A child presses this part on a toy robot's chest to start it, and it may also hit the floor first when the 240 g toy falls 850 mm. All depths run forward from the body's seam plane, on the part's own axis. The chest has a 9.7 mm hole there, with its outer face at 21 and an inner seat at 18.8. About 10 mm to the left and right of the axis, raised rims on the chest reach 22.3. Behind it stands a switch 4.5 mm square that ends at 18.0; its 2.5 mm plunger reaches 18.8, moves 0.25 and may take 3 N at most. A coil spring, 2.4 across, 4.0 long when free and 1.6 N/mm stiff, goes between part and plunger. The circuit board, front face at 15, has two 2.4 mm holes 4.5 above and below the axis, and solid stops lie behind them at 12.4. When fully pressed it should still stand proud of the chest. We need 100,000 a year.

The switch may feel only a light push, while a fall must go elsewhere, so the part has two load paths. The spring sits in a 2.7 mm socket whose floor is at 22.5. It is 3.7 long at rest and about 2.55 when pressed, which gives (4.0 - 2.55) x 1.6 = 2.3 N.

Two 1.8 mm legs pass through the board and end at 13.8, so they strike the stops after 1.4 mm. Just above their chamfered tips they are 1.7 across and yield near 2 x 2.3 x 40 = 180 N. They also keep the button from turning.

The legs cannot stop a fall, though: it brings 0.24 x 9.81 x 0.85 = 2.0 J, which at 180 N would take 11 mm. The chest's rims must take it. With a top at 24, the pressed button would stand at 22.6, 0.3 past the rims, so a flat floor would crush the legs by at least that much before the rims take the blow; at 0.4 the socket's mouth would land on the switch. The top is therefore at 23.3. A flat floor pushes it in by 1.0, against the spring alone, and then meets the rims, with the legs still 0.4 short of their stops. This leaves 0.8 of wall over the socket.

Fully pressed, the top lies at 21.9, still 0.9 proud of the chest round the hole. An 11.6 mm flange behind the 9.7 hole keeps the button in. The skirt is 7 mm inside and passes over the switch's corners, which measure 6.4 across.

It is moulded in blue ABS, so the colour cannot wear off under fingers. The tool parts at the back of the flange, out of sight, and the hollow keeps the walls thin.

CAD program (FreeCAD, mm):

```python
"""Chest button. It presses the switch only through its spring, with about 2.3 N when fully pressed; further force goes down its legs to the stops behind the board."""

import math
import FreeCAD as App
import Part
from FreeCAD import Vector

SIDES = (1, -1)  # above and below the axis
slim = 0.7
button_d = 9.4
button_top = 23.3  # fully pressed it lies at 21.9, behind the chest's rims at 22.3, which take a fall
button_seat = 18.8
button_flange_d = 11.6
button_flange_t = 1
button_travel = 1.4
button_leg_r = 4.5
button_leg_d = 1.8
button_stop = 12.4
button_socket_d, button_socket = 2.7, (19.8, 22.5)  # for its spring


def corners(points):
    """Each corner with its radius and the ways into and out of it."""
    spots = [Vector(p[0], 0, p[1]) for p in points]
    for k, p in enumerate(spots):
        yield p, (*points[k], 0)[2], (p - spots[k - 1]).normalize(), (spots[(k + 1) % len(spots)] - p).normalize()


def contour(points):
    """The outline as a closed wire of lines and corner arcs."""
    stops = []
    for p, r, u, v in corners(points):
        if r:
            turn = u.getAngle(v) / 2
            reach = r * math.tan(turn)
            stops.append([p - u * reach, p + (v - u).normalize() * (r * (1 / math.cos(turn) - 1)), p + v * reach])
        else:
            stops.append([p])
    edges = []
    for here, then in zip(stops, stops[1:] + stops[:1]):
        if len(here) > 1:
            edges.append(Part.Arc(*here).toShape())
        edges.append(Part.LineSegment(here[-1], then[0]).toShape())
    return Part.Wire(edges)


def post(at, d, z0, z1, draft):
    """A round post, d across at z0."""
    length = abs(z1 - z0)
    return Part.makeCone(d / 2, d / 2 - length * math.tan(math.radians(draft)), length, Vector(*at, z0), Vector(0, 0, z1 - z0))


def pointed(at, d, root, tip, draft):
    """A post with a lead-in at its tip."""
    solid = post(at, d, root, tip, draft)
    return solid.makeChamfer(0.3, [min(solid.Edges, key=lambda e: abs(e.CenterOfMass.z - tip))])


r, foot, bore, (mouth, floor) = button_d / 2, button_seat - button_flange_t, button_socket_d / 2, button_socket
profile = Part.Face(contour([(0, floor), (bore - 0.05, floor), (bore, mouth + 0.3), (bore + 0.3, mouth), (bore + 0.9, mouth), (bore + 0.95, button_top - 2), (r - 1.3, button_top - 2.3),
                             (r - 1.2, foot), (button_flange_d / 2, foot), (button_flange_d / 2, button_seat), (r, button_seat), (r - 0.05, button_top - 1.7, 0.8),
                             (2, button_top, 5), (0, button_top)]))
button = profile.revolve(Vector(0, 0, 0), Vector(0, 0, 1), 360)
button = button.multiFuse([pointed((0, s * button_leg_r), button_leg_d, foot, button_stop + button_travel, slim) for s in SIDES])

result = button.removeSplitter()
Part.show(result)
```
